The door covers a live electrical cabinet, 460 mm wide and 690 mm high. Positions are from the centre of its front face.

- The body's front flange lies 25 mm behind the face.
- Hinges on the right: pin axes 7.3 mm in from the edge and 13.4 mm behind the face. Their leaves start 242 mm above and 238 mm below the middle and run 60 mm upward. They seat on the door's inside and against its edge. The door swings 120 degrees.
- Foam, 12 mm wide, is glued inside, centred 22 mm from the edges. It pushes back with 170 N in all.
- A controller to IEC 61554, with a 144 mm bezel and a cut-out of 138 to 139 mm, sits 112 mm right and 165 mm up.
- Two locks, 174.5 mm left and 204 mm up and down, have 22 mm barrels with upright flats 20 mm apart.
- 1,000 a year.

A shallow tray folded from one sheet gives a flat face for the foam and stiff edges to carry its 170 N between locks and hinges. I use 1.5 mm DC01, laser-cut, folded and powder-coated; 1,000 a year need no press tool for that.

Three flanges are 22 mm deep and stop 3 mm in front of the body. The hinge side is only 20 mm deep, because its edge swings through the body's gutter. The edge then sweeps a radius of √(7.3² + 6.6²) = 9.8 mm about the pin, and the body's flange is 11.6 mm away. At 22 mm deep the radius would be 11.3 mm, which leaves 0.3 mm.

The side flanges lap the ends of the top and bottom ones, and the corners are welded shut.

The controller's opening is cut 138.5 mm square. About 0.08 mm of powder on each edge leaves 138.5 - 2 × 0.08 = 138.34 mm, so any instrument of that format fits. Cut to 138 mm, the least that the format allows, it would end at 137.84 mm, which is 0.16 mm too small. The lock holes are 22.5 mm across with flats 20.2 mm apart, so the barrels cannot turn.

CAD program (FreeCAD, mm):

```python
"""Door."""

import FreeCAD as App
import Part
from FreeCAD import Vector

WIDTH = 460
HEIGHT = 690
DOOR_T, DOOR_DEPTH = 1.5, 22
HINGE_FLANGE = 20  # shorter on the hinge side, where it swings through the gutter
LOCK_X = 55.5 - WIDTH / 2
LOCK_LEVEL = HEIGHT / 2 - 141
LOCK_HOLE = 22.5
LOCK_HOLE_FLATS = 20.2
CONTROLLER_AT = (WIDTH / 2 - 118, HEIGHT / 2 - 180)
CUTOUT = 138.5  # the powder on its edges leaves over 138
FIT = 0.4
BOTH = (-1, 1)


def pad(z, wide, long, deep, centre=(0, 0)):
    """A block from the level z down."""
    x, y = centre
    return Part.makeBox(wide, long, deep, Vector(x - wide / 2, y - long / 2, z - deep))


def double_d(z, d, flats, deep, centre):
    x, y = centre
    round_hole = Part.makeCylinder(d / 2, deep, Vector(x, y, z - deep))
    return round_hole.common(pad(z, flats, 2 * d, deep, centre))


def rounded(z, wide, long, deep, r):
    """A block from the level z down, its two long top edges rounded."""
    block = pad(z, wide, long, deep)
    edges = [
        e for e in block.Edges
        if abs(e.CenterOfMass.z - z) < 0.01 and abs(abs(e.CenterOfMass.x) - wide / 2) < 0.01
    ]
    return block.makeFillet(r, edges)


def folded(across, along, t):
    """A sheet with a flange down each side, bent with an inner radius of one thickness."""
    outside = rounded(0, across, along, DOOR_DEPTH, 2 * t)
    inside = rounded(-t, across - 2 * t, along, DOOR_DEPTH, t)
    return outside.cut(inside)


# The side flanges lap the others; each corner has a bend relief for the welder to fill
bend, mid = 2 * DOOR_T, DOOR_T / 2
sides = folded(WIDTH, HEIGHT - 2 * bend, DOOR_T)
ends = folded(HEIGHT, WIDTH - 2 * bend, DOOR_T).rotated(Vector(0, 0, 0), Vector(0, 0, 1), 90)
flanges = []
for side in BOTH:
    flanges.append(pad(-bend, DOOR_T, HEIGHT, DOOR_DEPTH - bend, (side * (WIDTH / 2 - mid), 0)))
    flanges.append(pad(-bend, WIDTH - 2 * DOOR_T - FIT, DOOR_T, DOOR_DEPTH - bend, (0, side * (HEIGHT / 2 - mid))))
door = sides.multiFuse([ends] + flanges).removeSplitter()

door = door.cut(pad(-HINGE_FLANGE, DOOR_T, HEIGHT, DOOR_DEPTH - HINGE_FLANGE, (WIDTH / 2 - mid, 0)))
door = door.cut(pad(0, CUTOUT, CUTOUT, DOOR_T, CONTROLLER_AT))
for side in BOTH:
    door = door.cut(double_d(0, LOCK_HOLE, LOCK_HOLE_FLATS, DOOR_T, (LOCK_X, side * LOCK_LEVEL)))

result = door.removeSplitter()
Part.show(result)
```
